A phone mount's telescopic arm has to stay where it is set and must not rattle. One spring inside it should do both.

- It sits on a flat seat of the moving bar, 1.7 mm from the aluminium wall that it rubs on.
- Its pocket is 11.0 mm wide across the arm and 10.1 mm long along it.
- Opposite, the bar's shoe runs in a vee way with two 45° faces.
- Drag wanted: 10 to 20 N, against a hanging weight of 2.7 N. Expect a friction of 0.2 to 0.25.
- Stroke: 14.3 mm, both ways.
- At assembly the bar slides lengthwise into the tube with the spring already on it, past a 0.3 mm chamfer.
- Damp indoor air, no service.
- 200,000 pieces a year.

Pressed by a force F, the wall rubs with F and the vee's two faces with 1.41 F. At a friction of 0.2 to 0.25, F = 25 N gives 12 to 15 N of drag, in the middle of the range. The same force holds the shoe in its vee and takes up the play.

A bowed leaf fits the 1.7 mm gap where a coil would not. It is 10.6 mm wide and 0.2 mm thick, in hard stainless 301. Under load its tips stand about 9.8 mm apart, so 25 N in the middle bend it to 25 × 9.8/4 / (10.6 × 0.2²/6) = 870 MPa, which calls for hard-rolled strip.

The bow runs along the arm. Its slopes, no steeper than 28°, then lead it under the tube's edge at assembly, and a 4.8 mm inner radius gives a smooth crown to rub on the wall. The leaf is sheared from strip of its own width and bowed further than it sits, so that the gap loads it. Made 1.7 mm high, as it sits, it would not press at all and the arm would slide down. With steel of 190,000 MPa, 25 N push its middle down by 25 × 9.8³ / (48 × 190,000 × 10.6 × 0.2³/12) = 0.37 mm, so it is bowed to a free height of 2.07 mm. The extra height comes from a tighter bow, not from longer legs: pressed to 1.7 mm, the leaf opens to a radius of about 6 mm and slopes of about 22°, and is then 9.9 mm long in its 10.1 mm pocket.

The part in CadQuery (millimetres):

```python
"""Drag spring, drawn free, 2.07 high. In the arm it is pressed to 1.7."""

from math import cos, radians, sin
import cadquery as cq

LEAF_W = 10.6
LEAF_T = 0.2
LEAF_R = 4.8                    # opens to about 6 under load
LEAF_SLOPE = 28                 # sinks to about 22 under load
LEAF_H = 2.07                   # free; the gap is 1.7
LEAF_LEG = (LEAF_H - LEAF_T - LEAF_R * (1 - cos(radians(LEAF_SLOPE)))) / sin(radians(LEAF_SLOPE))

# leaf that is bowed along the arm, so that its slopes lead it into the sleeve; its tips stand on z = 0
slope = radians(LEAF_SLOPE)
centre = LEAF_H - LEAF_T - LEAF_R
bends = []
tips = []
for r in (LEAF_R, LEAF_R + LEAF_T):
    x, z = r * sin(slope), centre + r * cos(slope)
    bends.append((x, z))
    tips.append((x + LEAF_LEG * cos(slope), z - LEAF_LEG * sin(slope)))

(x_in, z_in), (x_out, z_out) = bends
(tip_x_in, tip_z_in), (tip_x_out, tip_z_out) = tips

leaf = (
    cq.Workplane("XZ")
    .moveTo(-tip_x_in, tip_z_in)
    .lineTo(-x_in, z_in)
    .threePointArc((0, centre + LEAF_R), (x_in, z_in))
    .lineTo(tip_x_in, tip_z_in)
    .lineTo(tip_x_out, tip_z_out)
    .lineTo(x_out, z_out)
    .threePointArc((0, centre + LEAF_R + LEAF_T), (-x_out, z_out))
    .lineTo(-tip_x_out, tip_z_out)
    .close()
    .extrude(LEAF_W / 2, both=True)
)

result = leaf
```
